A tubular heater lies in a groove on the back of a cast grill plate. This part presses it in, and an identical one holds down a 10 mm insulation mat above it. Datum: plate centre; mm.

- The 8 mm tube has legs at x = ±30 and ±90. Bends of 30 radius are centred at (±60, -80) and (0, 80). The outer legs lift off the plate from y = 78 on.
- Seven M4 bosses at (±60, -65), (±60, 40), (0, 72) and (±110, -20), all 0.4 lower than the heater's top. Hexagon standoffs, 7 across flats, clamp the part there.
- A cut-out at (0, -106), 32 wide and 19 deep, must stay free.
- A sensor bulb, 3 in diameter, lies along x = 119.5 and must not be covered.
- The plate reaches 250 °C.
- Two per plate, two plates per grill: 4,000 a year.

The heater must stay pressed along its whole length while it grows and shrinks, so the part is a spring, not a rigid bar. Screwed down on bosses 0.4 mm lower than the tube, a flat sheet bows and keeps pressing.

The tightest place is beside the edge bosses, 16.5 mm from standoff to tube. As a simple cantilever it sees 1.5 × 190,000 × 0.8 × 0.4 / 16.5² = 335 MPa, and more where both sides are held. Annealed stainless would stay bent, so I use hard-rolled 301, 0.8 mm thick, laser cut and left flat.

The sheet is 234 mm wide, which ends 1 mm short of the bulb. It runs from y = -120 to 116, over all three bends. From y = 76 it narrows to a 148 mm tongue between the rising heater ends. A notch 42 mm wide, back to y = -92, clears the cut-out. Corners are rounded to 6 mm and the seven holes are 4.5 mm.

The model, in CadQuery:

```python
"""Clamp sheet."""

import cadquery as cq

CLEAR = {3: 3.4, 4: 4.5, 5: 5.5, 6: 6.6}  # clearance holes of metric screws
PITCH = 60
POCKET_BOSSES = [(x, y) for x in (-PITCH, PITCH) for y in (-65, 40)] + [(0, 72)]  # one inside each bend of the heater, and two between its legs
EDGE_X, EDGE_Y = 110, -20
EDGE_BOSSES = [(-EDGE_X, EDGE_Y), (EDGE_X, EDGE_Y)]
BOSSES = POCKET_BOSSES + EDGE_BOSSES
CLAMP_T = 0.8
CLAMP_W, CLAMP_FRONT, CLAMP_REAR, NOTCH_W, NOTCH_Y = 234, -120, 116, 42, -92
TONGUE_W, TONGUE_Y = 148, 76  # between the heater's raised ends, sheets and mat run on over its middle bend

CLAMP_HALF = [(NOTCH_W / 2, NOTCH_Y), (NOTCH_W / 2, CLAMP_FRONT), (CLAMP_W / 2, CLAMP_FRONT), (CLAMP_W / 2, TONGUE_Y), (TONGUE_W / 2, TONGUE_Y), (TONGUE_W / 2, CLAMP_REAR)]
CLAMP_CORNERS = CLAMP_HALF + [(-x, y) for x, y in CLAMP_HALF[::-1]]  # notched for the cut-out

sheet = (
    cq.Workplane("XY")
    .polyline(CLAMP_CORNERS)
    .close()
    .extrude(CLAMP_T)
    .edges("|Z")
    .fillet(6)
    .faces(">Z")
    .workplane(origin=(0, 0, 0))
    .pushPoints(BOSSES)
    .hole(CLEAR[4])
)

result = sheet
```
